A band of light runs across the door of a hotel robot at 635 mm above the floor, and this cover spreads the light of its LED strip and protects it from fingers and cleaning cloths. The door's outer face there lies 2.5 mm outside the curve |x/183|^4.8 + |y/209|^4.8 = 1, in millimetres from the robot's centre, and the door ends at x ±161. A channel follows that face, 4 mm deep with a floor 26 mm high and flanks flaring at 45 degrees; the LED strip is 20 mm high, ends at x ±154 and fills the deepest 1.9 mm. The cover must not catch sleeves, and a flat badge 84 mm wide lies across its middle, 0.1 mm outside the door's face. 300 a year are needed.

The single light points must blur into a band, so the sheet is opal. That alone is not enough: the lens lies only 0.1 mm over the LED strip, and 2 mm of opal blurs only points about 2 mm apart. The LED strip must therefore be made up of four chip-on-board (COB) strips, each 5 mm high and with at least 480 chips a metre, one above the other; at 60 a metre they sit 17 mm apart and would show as dots. A single COB strip glows only along a line some 3 mm high; four leave gaps of about 2 mm, which the opal blurs. Their coating is silicone, on which ordinary bonding tape doesn't hold, so the lens is bonded with clear silicone adhesive tape. Polycarbonate stands knocks and wiping.

The door is nearly flat in the middle but turns sharply towards its ends. A flat strip sprung into place would pull away there, so I vacuum form the lens to the door's curve; at this volume a simple form is enough.

Above the LED strip 2.1 mm of depth remains. A 2 mm lens uses it, leaves 0.1 mm for the bond, and brings its outer face level with the door, so no edge stands out to catch a sleeve and the badge can lie across it. It is 25 mm high, half a millimetre inside the channel's floor at top and bottom, and covers the LED strip by 2.5 mm on each side. It runs the door's full width of 322 mm, so the channel is covered to both edges. The LED strip ends 7 mm short of each, so the last 10 mm of the lens, measured along the curve, stay nearly dark.

The model, in CadQuery:

```python
"""Door lens."""

import math
import cadquery as cq


def polar(radius, angle, centre=(0, 0)):
    return (centre[0] + radius * math.cos(math.radians(angle)), centre[1] + radius * math.sin(math.radians(angle)))


SKIN = [
    (0, 248, 253, 253, 2, 2),
    (75, 248, 253, 253, 2, 2),
    (160, 246, 251, 251, 2, 2),
    (240, 243, 248, 247, 2, 2),
    (300, 239, 243, 236, 2, 2),
    (340, 234, 237, 223, 2.05, 2.1),
    (430, 216, 223, 200, 2.45, 2.7),
    (520, 195, 215, 188, 3.4, 3.6),
    (635, 183, 209, 178, 4.8, 4.8),
    (760, 190, 205, 171, 5.2, 5.6),
    (870, 200, 204, 167, 5.5, 6.2),
    (960, 204, 204, 165, 5.5, 6.5),
]
BAND_Z = 635
BAND_H = 26
LENS_T = 2
DOOR_X = 163
DOOR_GAP = 2
DOOR_PROUD = 2.5


def skin_row(z):
    """The row at any height, on curves that never overshoot the given rows."""
    rates = [[(v - u) / (b[0] - a[0]) for u, v in zip(a, b)] for a, b in zip(SKIN, SKIN[1:])]
    slopes = [rates[0], *([2 * p * q / (p + q) if p * q > 0 else 0 for p, q in zip(a, b)] for a, b in zip(rates, rates[1:])), rates[-1]]
    k = sum(row[0] <= z for row in SKIN) - 1
    h = SKIN[k + 1][0] - SKIN[k][0]
    t = (z - SKIN[k][0]) / h
    return [(1 + 2 * t) * (1 - t) ** 2 * a + t * (1 - t) ** 2 * h * p + t * t * (3 - 2 * t) * b + t * t * (t - 1) * h * q
            for a, b, p, q in zip(SKIN[k], SKIN[k + 1], slopes[k], slopes[k + 1])][1:]


def skin_point(bearing, z, inset=0.0):
    """The point at a bearing from +X and a height, on the surface that lies inset inside the skin."""
    half, front, rear, full_front, full_rear = skin_row(z)
    c, s = polar(1, bearing)
    reach, n = (rear, full_rear) if s > 0 else (front, full_front)
    k = (abs(c) ** n + abs(s) ** n) ** (-1 / n)
    point = cq.Vector(half * k * c, reach * k * s, z)
    if not inset:
        return point
    normal = skin_normal(bearing, z)
    level = cq.Vector(normal.x, normal.y, 0)
    return point - level * (inset / level.Length ** 2)


def skin_normal(bearing, z):
    along, upward = skin_point(bearing + 0.1, z) - skin_point(bearing - 0.1, z), skin_point(bearing, z + 1) - skin_point(bearing, z - 1)
    return along.cross(upward).normalized()


def skin_section(z, inset):
    points = [skin_point(90 + 6 * k, z, inset) for k in range(60)]
    return cq.Wire.assembleEdges([cq.Edge.makeSpline(points, periodic=True, parameters=list(range(61)))])


def belt(z, inset):
    """A short, straight-sided stretch of the skin about a height."""
    return cq.Solid.makeLoft([skin_section(z + dz, inset) for dz in (-BAND_H / 2, BAND_H / 2)], True)


x0 = DOOR_GAP - DOOR_X
x1 = DOOR_X - DOOR_GAP
y0 = -300
y1 = -60
inset = -DOOR_PROUD
thickness = LENS_T
height = BAND_H - 1

result = (
    cq.Workplane("XY", origin=((x0 + x1) / 2, (y0 + y1) / 2, BAND_Z))
    .box(x1 - x0, y1 - y0, height)
    .intersect(cq.Workplane(obj=belt(BAND_Z, inset)))
    .cut(cq.Workplane(obj=belt(BAND_Z, inset + thickness)))
)
```
